Operators lock and free a saw's mitre by turning this nut through about 30° with a lever, a 12 mm steel bar with an M12 end that reaches 160 mm from the nut's axis and must rise 8° outward. The nut turns on a washer of 32 mm diameter, above which an M16 bolt stands up 23 mm, and with 150 N at 150 mm on the lever it has to pull that bolt with about 7 kN. It stands in a pocket of the iron column, open to the rear, that reaches 72 mm above the washer, 34 mm to either side of the bolt and 25 mm in front of it; 150 a year, within reach of coolant. Washer and nut go in from the rear, then the bolt from below. The washer, 3 mm thick, is ground at assembly until the lever locks in its place: 0.1 mm off it turns the nut 18° further.

The hand gives 150 N × 150 mm = 22.5 N m, which on an M16 thread with ordinary friction makes 22.5 / (0.2 × 0.016) = 7,000 N.

The lever does the work of spanner flats, so the nut is a plain cylinder turned from C45 bar. It is 32 mm across, like the washer, and presses on it with 7,000 N over 590 mm², or 12 MPa.

The two threads lie one above the other. The M16 thread goes 25 mm up from the bottom, 2 mm more than the bolt needs above a washer of full thickness. Grinding the washer can take off nearly one pitch, 2 mm, and uses that up: in a bore that ended there, the bolt could meet the thread's end before the nut clamps, and the mitre would stay loose. So the bore goes on to 30 mm, which leaves 5 mm for the tap's run-out above the 25 mm that the bolt can reach. The lever's M12 socket starts on the axis at 44 mm, leaves 8 mm of steel above that bore, enough for the drill's point of 4 mm, and holds the bar over 16 mm. It is tapped in a jig at the 8° slope.

That makes the nut 56 mm high, with 16 mm free above it in the pocket.

CAD program (build123d, mm):

```python
"""Lock nut."""

from build123d import *

LOCK_LEVER_RISE = 8
LOCK_D = 32
LOCK_NUT_H = 56
LOCK_THREAD = 25
LOCK_RUN_OUT = 5  # for the tap, beyond the bolt's reach when the washer is ground
UP, DOWN = [(Align.CENTER, Align.CENTER, end) for end in (Align.MIN, Align.MAX)]
CUT = Mode.SUBTRACT


def outline(points):
    """A sketch through (u, v) or (u, v, corner radius)."""
    if isinstance(points, Sketch):
        return points
    with BuildSketch(mode=Mode.PRIVATE) as sketch:
        Polygon(*[p[:2] for p in points], align=None)
        for p in points:
            if len(p) > 2 and p[2]:
                fillet(sketch.vertices().sort_by_distance((*p[:2], 0))[0], p[2])
    return sketch.sketch


def turned(points, mode=Mode.ADD, place=Pos()):
    """An outline in (radius, z), revolved about z of the place."""
    add(place * revolve(Plane.XZ * outline(points), Axis.Z, mode=Mode.PRIVATE), mode=mode)


LOCK_SOCKET = Pos(0, 0, 44) * Rot(0, 90 - LOCK_LEVER_RISE, 0)

with BuildPart() as nut:
    turned([(8, 0), (LOCK_D / 2, 0), (LOCK_D / 2, LOCK_NUT_H, 2), (0, LOCK_NUT_H), (0, LOCK_THREAD + LOCK_RUN_OUT), (8, LOCK_THREAD + LOCK_RUN_OUT)])  # M16
    with Locations(LOCK_SOCKET):
        Cylinder(6, 20, align=UP, mode=CUT)  # M12

result = nut.part
```
